300 a year: the lid of a vacuum gate valve, which carries the air cylinder above and the gate's levers below. Origin: the stem's axis at the underside; x runs lengthwise.

- Body flange: 270 × 75 mm, opening 240 × 34 mm, O-ring groove reaching y = ±23.3. M6 screws come from below at y = ±30, x = 0, ±42, ±84 and ±126.
- Stem seal: a 23.95 mm spigot passes through and must join leak-tight.
- Cylinder neck: M6 screws from above at x = ±16, y = ±29, pulling up to 3.5 kN.
- Two lever brackets: M5 screws from below at x = −98 and −72, y = −11.7, and at x = 98 and 72, y = 11.7.
- Levers and their links: with the valve open, their ends come within 1.3 mm of the underside, near x = 97, y = −2 to −15.5, and x = −97, y = 2 to 15.5. A millimetre of extra piston stroke lifts them 4.4 mm; allow for 1.3 mm.

Below is ultra-high vacuum, baked at 150 °C.

The lid is milled from 304L, which welds leak-tight to the stem seal's spigot in the 24 mm centre hole. It matches the body flange at 270 × 75 mm and is 11 mm thick.

The levers decide the shape underneath. Their ends have 1.3 mm of air, but 1.3 mm of extra stroke lifts them 1.3 × 4.4 = 5.7 mm. Two reliefs, 94 × 15 mm and 5 mm deep, give them 6.3 mm. The 6 mm left above carries the atmosphere across the 34 mm opening easily: 0.1 × 34²/8 = 14 N·mm per mm, or 2.4 MPa.

Holes follow the seal line. The neck's four M6 threads lie outside the O-ring, so they can be tapped right through. The brackets' M5 threads lie in the vacuum; they are blind and leave 1.4 mm above the drill point. The neck's screws stand 1 mm inside the line of the flange screws, so the cylinder's pull hardly bends the lid.

CAD program (CadQuery, mm):

```python
"""Bonnet."""

from math import radians, tan
import cadquery as cq

THREADS = {3: (0.5, 2.5), 4: (0.7, 3.3), 5: (0.8, 4.2), 6: (1, 5), 8: (1.25, 6.8), 10: (1.5, 8.5), 9.73: (0.907, 8.8)}  # pitch, tap drill
POINT = tan(radians(20)) / 2  # height of a drill's point over its diameter
BREAK = 0.4  # the chamfer on cut edges that a hand meets
BONNET_L = 270
BONNET_W = 75
BONNET_T = 11
CORNER_R = 2
BONNET_SCREWS, BONNET_TAP = [(42 * k, y) for y in (-30, 30) for k in range(-3, 4)], (6, 8.5, 10, 180)
RELIEF, RELIEF_DEEP, RELIEFS = (94, 15, 4.5), 5, [(65, -8.5), (-65, 8.5)]  # room over the open levers for 1.3 of extra stroke
PIVOT = (-85, 326)
LINK_Y = 2
FOOT_SCREW = (13, 9.7)
FOOT_TAP = (5, 7.3, 8.8)
FLANGE_SPIGOT = 24  # it goes through the bonnet and is welded on the vacuum side
NECK_SCREWS = [(x, y) for x in (-16, 16) for y in (-29, 29)]


def revolved(points):
    """A body of revolution from (radius, height) points."""
    return cq.Workplane("XZ").polyline(points).close().revolve(360, (0, 0, 0), (0, 1, 0))


def tapped(d, deep, drilled, angle=140):
    """The room of a blind tapped hole, from z = 0 up."""
    core = THREADS[d][1]
    return revolved([(0, 0), (d / 2, 0), (d / 2, deep), (core / 2, deep), (core / 2, drilled), (0, drilled + POINT * core * (angle == 140))])


FOOT_SCREWS = [(s * (PIVOT[0] + k * FOOT_SCREW[0]), -s * (LINK_Y + FOOT_SCREW[1])) for s in (1, -1) for k in (-1, 1)]

reliefs = (
    cq.Workplane("XY")
    .pushPoints(RELIEFS)
    .rect(RELIEF[0], RELIEF[1])
    .extrude(RELIEF_DEEP)
    .edges("|Z")
    .fillet(RELIEF[2])
)

bonnet = (
    cq.Workplane("XY")
    .rect(BONNET_L, BONNET_W)
    .extrude(BONNET_T)
    .edges("|Z")
    .fillet(CORNER_R)
    .faces("|Z")
    .edges()
    .chamfer(BREAK)
    .pushPoints([(0, 0)])
    .circle(FLANGE_SPIGOT / 2)
    .cutBlind(BONNET_T)
    .cut(reliefs)
    .pushPoints(NECK_SCREWS)  # M6, tapped right through outside the seal
    .circle(3)
    .cutBlind(BONNET_T)
)

for hole, places in ((tapped(*BONNET_TAP), BONNET_SCREWS), (tapped(*FOOT_TAP), FOOT_SCREWS)):
    for x, y in places:
        bonnet = bonnet.cut(hole.translate((x, y, 0)))

result = bonnet
```
